Rotor arms of a drone plug into sockets on its wings and are drawn home by a ring nut. This part ends the arm. Datum: a plane 13 mm inside the socket's end face; distances run outward along the arm.

- The socket's bore is 20.05 mm and 18.5 deep. A 2.1 mm hole, 8.2 deep, lies in its end face at 12 mm radius, for a dowel of 2 x 12 mm that sets the arm's angle.
- The ring nut, M30 x 1.5, has to pass over the part, and presses it home on a face 19 mm from the datum.
- The arm is a tube of 25 x 23.4 mm that starts there. An M3 screw enters it at 44 mm, in line with the dowel or opposite it, as the part may be fitted either way up.
- A round connector, 15.9 mm across, is pinned inside with a 2 mm pin at the datum, a quarter turn from the dowel: on the left, seen from the socket with the dowel on top. Its contacts engage over the last 5 mm.
- The rotor pulls 60 N sideways at 255 mm.
- Outdoor use, with frequent plugging. 600 a year.

Three diameters on one axis make this a turned part, from 7075 bar, anodised against wear. The nose is 19.97 mm and 18 long, so it has 0.08 mm of play in the socket. The 28 mm collar is 6 mm thick and passes the nut's thread. The shank, 23.1 mm by 33 long, is bonded in the tube with 0.15 mm of adhesive all round, which absorbs the scatter of drawn tube.

The rotor's 60 N at 242 mm from the socket's face makes 14.5 N·m. If the nose took all of it, it would bear 32 MPa, so the part can be hollow: 16 mm through nose and collar for the connector, 19 mm through the shank for leads.

The dowel sits 4.8 mm deep in the collar and stands out 7.2, so it finds its hole before the contacts meet. Two M3 threads face each other in the shank. One of them meets the tube's screw whichever way up the part is fitted.

The model, in build123d:

```python
"""Arm spigot."""

from build123d import *

GLUE = 0.05
ARM_BORE = 23.4
ARM_REACH = 255
TUBE_BOND = 0.3
SOCKET_OUT = 13
CONNECTOR_PINS = (-10, 0)
SPIGOT_NOSE, SPIGOT_NOSE_D, FLANGE_D, FLANGE_T, SHANK_D, SPIGOT_SHANK, SPIGOT_BORE, SHANK_BORE = 18, 19.97, 28, 6, ARM_BORE - TUBE_BOND, 33, 16, 19
KEY_R = 12
KEY_DEPTH = 4.8
CUP_NECK = 46
CUP_SHANK = 20
TUBE_FROM, TUBE_TO = SOCKET_OUT + FLANGE_T, ARM_REACH - CUP_NECK
ARM_SCREWS = (44, TUBE_TO - CUP_SHANK / 2)


def bore(at, along, diameter, depth, blind=False):
    """The room that a drill leaves."""
    plane = Plane(at, z_dir=along)
    hole = Solid.make_cylinder(diameter / 2, depth, plane)
    return hole.fuse(Solid.make_cone(diameter / 2, 0, 0.3 * diameter, plane.offset(depth))) if blind else hole


def turned(profile):
    """A piece turned about z, from its (diameter, z) outline."""
    with BuildPart() as piece:
        with BuildSketch(Plane.XZ):
            Polygon(*[(d / 2, z) for d, z in profile], align=None)
        revolve(axis=Axis.Z)
    return piece.part


def key_seat():
    return (KEY_R, 0, SOCKET_OUT), (0, 0, 1), 2.05, KEY_DEPTH


def spigot_screws():
    """One each side, as the couplings of the counterclockwise rotors are turned by half a turn."""
    return [((-side * SHANK_D / 2, 0, ARM_SCREWS[0]), (side, 0, 0), 3, 6) for side in (1, -1)]


def spigot_pin_hole():
    return (0, -SPIGOT_NOSE_D / 2, CONNECTOR_PINS[1]), (0, 1, 0), 2 + GLUE, 4


nose, end = SOCKET_OUT - SPIGOT_NOSE, TUBE_FROM + SPIGOT_SHANK
with BuildPart() as spigot:
    add(turned([(SPIGOT_BORE, nose), (SPIGOT_NOSE_D - 1.4, nose), (SPIGOT_NOSE_D, nose + 0.7), (SPIGOT_NOSE_D, SOCKET_OUT), (FLANGE_D, SOCKET_OUT), (FLANGE_D, TUBE_FROM),
                (SHANK_D, TUBE_FROM), (SHANK_D, end - 0.7), (SHANK_D - 1.4, end), (SHANK_BORE, end), (SHANK_BORE, TUBE_FROM), (SPIGOT_BORE, TUBE_FROM)]))
    add([bore(*key_seat(), blind=True), *(bore(*hole) for hole in (*spigot_screws(), spigot_pin_hole()))], mode=Mode.SUBTRACT)

result = spigot.part
```
